Rain must stay out of an outdoor electrical cabinet. Each door carries a foam strip, and a raised rim round the opening has to press into it. Design the rim; datum is the opening's centre, on the outer face of the cabinet's front.

- Opening: 337 × 247 mm, corner radius 6 mm, in 1.5 mm steel sheet.
- Closed door: its inner face lies 17 mm from the datum face.
- Foam: 10 mm thick and 12 mm wide. Its centre line is 343 × 253 mm, with 9 mm corner radii.
- The rim must sink 3 mm into the foam, all round, without cutting it.
- No leak is allowed between rim and sheet.
- Two openings a cabinet, 80 rims a year.

Height follows from the door: 17 − 10 + 3 = 10 mm. A flat bar of 10 × 2 mm, set on edge, gives that height directly.

I bend it in S235 into one closed ring on the foam's centre line. The bar bends across its 2 mm thickness, so an 8 mm inside radius at the corners is easy. The foam then has 5 mm on each side of the bar to allow for door misalignment.

The ends meet with a 1 mm gap in the middle of the lower side. Welding all round to the sheet seals the foot. The gap is welded too, over its full 10 mm height, and ground flush so that no bead cuts the foam. At the bottom the joint is away from water running down the front. The ring stands 2 mm outside the opening's edge, which leaves a ledge for the weld. Pressing a rim out of the sheet would need a tool for only 80 a year.

The part in OpenSCAD (millimetres):

```openscad
/*
Door collar. A ring of flat bar round an opening; the weld closes its seam, which lies below.

The origin is halfway up the bar: y is up, z points into the cabinet, and the datum face is at z = 5.
*/

$fn = 96;
eps = 0.01;

RAIL = [100, 80, 3];
RAIL_TOP = 1487;
RAIL_UNDER = RAIL_TOP - RAIL[1];
CAB_W = 780;
CAB_Z = 1110;
CAB_H = RAIL_UNDER - CAB_Z;
CAB_BORDER = [31, 25];
MULLION = 44;
OPENING = [CAB_W / 2 - CAB_BORDER[0] - MULLION / 2, CAB_H - 2 * CAB_BORDER[1]];
COLLAR = [2, 10];
COLLAR_OUT = 3;
COLLAR_R = 9;
SEAM = 1;

COLLAR_HALF = [for (size = OPENING) size / 2 + COLLAR_OUT];

// The area within the collar's middle line, moved outwards by gap.
module outline(gap) {
    r = COLLAR_R + gap;
    offset(r = r)
        square([for (half = COLLAR_HALF) 2 * (half + gap - r)], center = true);
}

// The section of the bar, bent into a ring that is open at the seam.
module band(t) {
    difference() {
        outline(t / 2);
        outline(-t / 2);
        translate([-SEAM / 2, -COLLAR_HALF[1] - t / 2 - eps])
            square([SEAM, t + 2 * eps]);
    }
}

linear_extrude(height = COLLAR[1], center = true)
    band(COLLAR[0]);
```
